- Closes the open back of a drone's battery case and carries the pack's two guide rails.
- Datum: middle of the case's lower edge, z up.
- Case: a U of 1.2 mm aluminium 5052 sheet, 275 mm high, ends 232.1 mm apart inside. The joint must be permanent.
- Rails: 13 mm thick at their screws, on the outside. Each takes four M3 × 16 screws at y ±86, z 34, 94, 154 and 214.
- A 4 × 16 × 24 mm aluminium lock strike is welded on outside, its top at z 130.5.
- The case's floor has a lug 10 mm wide and 9 mm high that comes out through the back at the lower edge.
- Soft-skinned cells lie behind foam inside: nothing may stand inward.
- Load: 350 N in any direction, from a 12 kg pack at 3 g.
- 120 a year, used in rain.

The back has to hold eight screws, take a weld and stay smooth inside. One flat plate of 5052 does all three. It welds well to a case of the same alloy, and it is laser-cut, tapped in a jig and anodised after welding.

The thickness of 3 mm comes from the screws. An M3 × 16 through a 13 mm rail leaves 3 mm, so with its head straight on the rail the tip would end flush with the inner face at nominal sizes. A thinner plate would let the tips into the foam. Nuts or bosses inside would take room from the cells.

Flush would leave the tips nothing in hand. A screw may be 0.35 mm too long and a plastic rail 0.3 mm too thin, and the tip would then stand 0.65 mm inward, where nothing may. So each screw gets a large M3 washer, 9 mm across and 0.8 mm thick, under its head. The tip then ends 0.8 mm short of the inner face, and still 0.15 mm short with that long screw in that thin rail. That leaves 2.2 mm of thread in the plate, or 1.55 mm with a short screw in a thick rail.

The rails run on the two edges of the aircraft's pack holder, so a sideways blow falls on one rail: 350 / 4 = 88 N a screw, and the rail pries at its screws as well. Even one screw with the whole 350 N would load its 2.2 mm of thread, about 15 mm², with only 23 MPa, or 1.55 mm with 33, and 5052 bears over 100 in shear. Upward the rails slide, and the lock strike takes it all: two 24 mm welds with a 2 mm throat, 96 mm², carry 4 MPa.

The plate is as wide as the space between the case's ends, so there is no gap to fill: the thin ends are sprung apart to let it in, clamped to it and welded along its edges. At the lower edge a notch 11 mm wide and 9.5 mm high clears the floor's lug by 0.5 mm all round.

CAD program (build123d, mm):

```python
"""Pack back, drawn lying flat: x runs across it (the brief's y), y is its height with the lower edge at 195, and z runs from the outer face at 0 to the inner face."""

from build123d import *

CASE_L = 234.5
CASE_Z = (195, 470)
CASE_T = 1.2
BACK_T = 3  # the rails' M3 x 16 screws, each with a 0.8 washer under its head, end 0.8 short of the inner face
RAMP = (10, 9)
SHOE_Z = 319
SHOE_SCREW_Y = 86
SHOE_SCREWS = (-90, -30, 30, 90)
SUB = Mode.SUBTRACT
ADD = Mode.ADD
UP = (0, 0, 1)


def rod(d, at, way, length, mode=ADD):
    """A cylinder that starts at a point."""
    with Locations(Plane(at, z_dir=way)):
        Cylinder(d / 2, length, align=(Align.CENTER, Align.CENTER, Align.MIN), mode=mode)


def holes(d, points, z0, z1):
    for x, y in points:
        rod(d, (x, y, min(z0, z1)), UP, abs(z1 - z0), SUB)


CASE_Y = CASE_L / 2
ROOM_Y = CASE_Y - CASE_T
SHOE_HOLES = [(y, SHOE_Z + z) for y in (-SHOE_SCREW_Y, SHOE_SCREW_Y) for z in SHOE_SCREWS]

with BuildPart() as back:
    with BuildSketch():
        with Locations((0, sum(CASE_Z) / 2)):
            Rectangle(2 * ROOM_Y, CASE_Z[1] - CASE_Z[0])
        with Locations((0, CASE_Z[0])):
            Rectangle(RAMP[0] + 1, 2 * RAMP[1] + 1, mode=SUB)
    extrude(amount=BACK_T)
    holes(3, SHOE_HOLES, 0, BACK_T)

result = back.part
```
